- Side plate of a vacuum interrupter's frame; two per pole, nine poles, 3,600 a year.
- Datum: pole axis, underside of the guide block; (y rearward, z up) in mm.
- M8 joints: guide block (±25, 12.5); tank mounts (-158, 28), (-158, 240).
- 9.94 mm journals: cradle (30, 210.4), latch (120, 132.4), stop bars (-38, 151.9), (68.3, 193.1).
- 19.94 mm operating shaft: (-110, 126.8).
- Shelf tenons 20 x 10: (75, 99.4), (130, 99.4).
- Toggle pins with 15 mm heads, to be reached from the side: (0, 81.4), and a knee pin swinging from y -8 to 30 near z 146.
- Room: tank wall y -174, lid z 263, opposite row's half beyond y 190.
- Worst load per pair: cradle pivot 4.1 kN up, latch pivot 1.0 kN down.
- Some poles have no latch mechanism. Dry SF6.

The cradle, the latch and both stop bars sit in this plate, so their spacing depends on one cut. It is 4 mm S235, laser-cut, with the four journal holes reamed to 10 mm for a running fit.

All poles use the same plate, left and right. Those without a mechanism leave some holes empty, which costs less than a second part at 3,600 a year.

The cradle's pivot is loaded hardest: half of 4.1 kN on 10 × 4 mm is about 51 MPa, modest for S235.

The outline is 331 x 254 mm. It stops 3 mm from the tank wall and 9 mm below the lid, and its rear edge at y 160 leaves 60 mm to the opposite row. The rear corners are cut away beyond the pivots and the shelf.

Two 40 mm holes let the toggle's pins be reached from outside, the knee pin with the toggle part-way through its swing. The shaft hole is 20.2 mm, and the shelf's slots have 0.2 mm of play. There is also a 70 x 56 mm window.

CAD program (CadQuery, mm):

```python
"""Frame plate. About the pole's axis, at the foot of the guide block."""

from math import cos, radians, sin, sqrt
import cadquery as cq

PLAY = 0.2
TANK_Y = 370
WALL = 6
INNER_Y = TANK_Y - WALL
SHAFT_D = 20
SHAFT_Z = 952
HANDLE_TURN = 90
POLE_Y = -190
FRAME_T = 4
MOUNT_Y = -348
MOUNT_Z = (815, 1027)
CRANK_R = 27
TOGGLE_L = 65
PAST_CENTRE = 8
PIN_D = 10
THROW = CRANK_R * sin(radians(HANDLE_TURN / 2))
KNEE = (POLE_Y - PAST_CENTRE, SHAFT_Z - THROW)
TOGGLE_H = sqrt(TOGGLE_L**2 - PAST_CENTRE**2)
TOP_PIN, ROD_PIN = (POLE_Y, KNEE[1] + TOGGLE_H), (POLE_Y, KNEE[1] - TOGGLE_H)
GANG_SHAFT = (-300, KNEE[1] - THROW)
CRADLE_ARM = 30
CRADLE_TAIL = 90
CRADLE_TURN = 24.3
ROLLER_D = 16
CRADLE_AT = (POLE_Y + CRADLE_ARM, TOP_PIN[1])
PROP_L = 70
PROP_AT = (CRADLE_AT[0] + CRADLE_TAIL, TOP_PIN[1] - ROLLER_D / 2 - PROP_L)
CRADLE_SLOT = 42
CRADLE_STOP = (CRADLE_AT[0] + CRADLE_SLOT * cos(radians(CRADLE_TURN)), CRADLE_AT[1] - CRADLE_SLOT * sin(radians(CRADLE_TURN)))
KNEE_STOP = (KNEE[0] - 30, KNEE[1] + 6)
SHELF_Z, SHELF_T, SHELF_TENONS = PROP_AT[1] - 28, 10, (-45, 10)  # top face; tenons from the latch's pivot
GUIDE_Z = (787, 812)
CHEEK_BOLTS = (-25, 25)

GUIDE_BOLTS = [(y, sum(GUIDE_Z) / 2) for y in CHEEK_BOLTS]


def own(points):
    return [(y - POLE_Y, z - GUIDE_Z[0]) for y, z in points]


front, back, top = 3 - INNER_Y, PROP_AT[0] + 40, MOUNT_Z[1] + 14

window = (
    cq.Workplane("YZ")
    .pushPoints(own([(-275, 862)]))
    .rect(70, 56)
    .extrude(FRAME_T)
    .edges("|X")
    .fillet(12)
)

plate = (
    cq.Workplane("YZ")
    .polyline(own([(front, GUIDE_Z[0]), (POLE_Y + 45, GUIDE_Z[0]), (back, SHELF_Z - 25), (back, PROP_AT[1] + 20), (CRADLE_AT[0] + 20, top), (front, top)]))
    .close()
    .extrude(FRAME_T)
    .edges("|X")
    .fillet(8)
    .cut(window)
    # to reach the toggle's pins
    .pushPoints(own([(KNEE[0] + 14, KNEE[1]), ROD_PIN]))
    .circle(40 / 2)
    .cutBlind(FRAME_T)
    .pushPoints(own([(MOUNT_Y, z) for z in MOUNT_Z] + [(POLE_Y + y, z) for y, z in GUIDE_BOLTS]))
    .circle(9 / 2)
    .cutBlind(FRAME_T)
    .pushPoints(own([CRADLE_AT, PROP_AT, KNEE_STOP, CRADLE_STOP]))
    .circle(PIN_D / 2)
    .cutBlind(FRAME_T)
    .pushPoints(own([GANG_SHAFT]))
    .circle((SHAFT_D + PLAY) / 2)
    .cutBlind(FRAME_T)
    .pushPoints(own([(PROP_AT[0] + y, SHELF_Z - SHELF_T / 2) for y in SHELF_TENONS]))
    .rect(20 + PLAY, SHELF_T + PLAY)
    .cutBlind(FRAME_T)
)

result = plate
```
